I need the roof, back and floor of a dust-protected switchgear cabinet that rides on our gantry. Two end sheets and a flat front frame, 1,300 x 520 mm, are welded to it, and the frame carries a gasketed door. Ten cabinets a year.

Datum: the outer corner of back and floor, at the cabinet's middle.

- The deck below has M5 nuts at x = ±200 and ±600, 45 and 195 mm from the back.
- Two bars on the inside of the back hold a mounting plate with its gear, 30 kg in all. The plate's face is 15 mm from the back's outside, and the deepest unit stands 190 mm off it.
- Room on the gantry: 1,400 long, 300 deep, 570 high.

The gantry accelerates at 5 m/s². Metal dust must stay out.

Each seam in a dust-protected box is a weld to make and a leak to find. One sheet folded twice gives roof, back and floor without a seam between them, and the end sheets then close the box.

The depth follows from the gear: 15 + 190 = 205 mm, so 240 mm leaves 35 mm for wires in front of the deepest unit. Length and height match the frame.

Sheet of 1.9 mm carries the 30 kg on its back, helped by the two bars. The bends have an inside radius of 4 mm, which the end sheets' corners follow.

Eight 5.5 mm holes in the floor take the deck screws. DC01 is laser-cut flat, folded on the brake and powder-coated once the cabinet is welded.

CAD program (CadQuery, mm):

```python
"""Cabinet shell. Roof, back and floor of the switchgear cabinet."""

import cadquery as cq

T19 = 1.9
CLEAR = {3: 3.4, 4: 4.5, 5: 5.5, 6: 6.6, 8: 9, 10: 11, 12: 13.5, 16: 18}  # ISO 273 clearance holes
GEAR_BOX = (1300, 240, 520)
GEAR_BOX_R = 4

GEAR_FOOT_SCREWS = [(x, GEAR_BOX[1] / 2 + y) for x in (-600, -200, 200, 600) for y in (-75, 75)]

w, deep, high = GEAR_BOX
inside = (
    cq.Workplane("XY", origin=(0, T19, T19))
    .box(w, deep - T19, high - 2 * T19, centered=(True, False, False))
    .edges("|X and <Y")
    .fillet(GEAR_BOX_R)
)
screw_holes = cq.Workplane("XY").pushPoints(GEAR_FOOT_SCREWS).circle(CLEAR[5] / 2).extrude(T19)

shell = (
    cq.Workplane("XY")
    .box(w, deep, high, centered=(True, False, False))
    .edges("|X and <Y")
    .fillet(GEAR_BOX_R + T19)
    .cut(inside)
    .cut(screw_holes)
)

result = shell
```
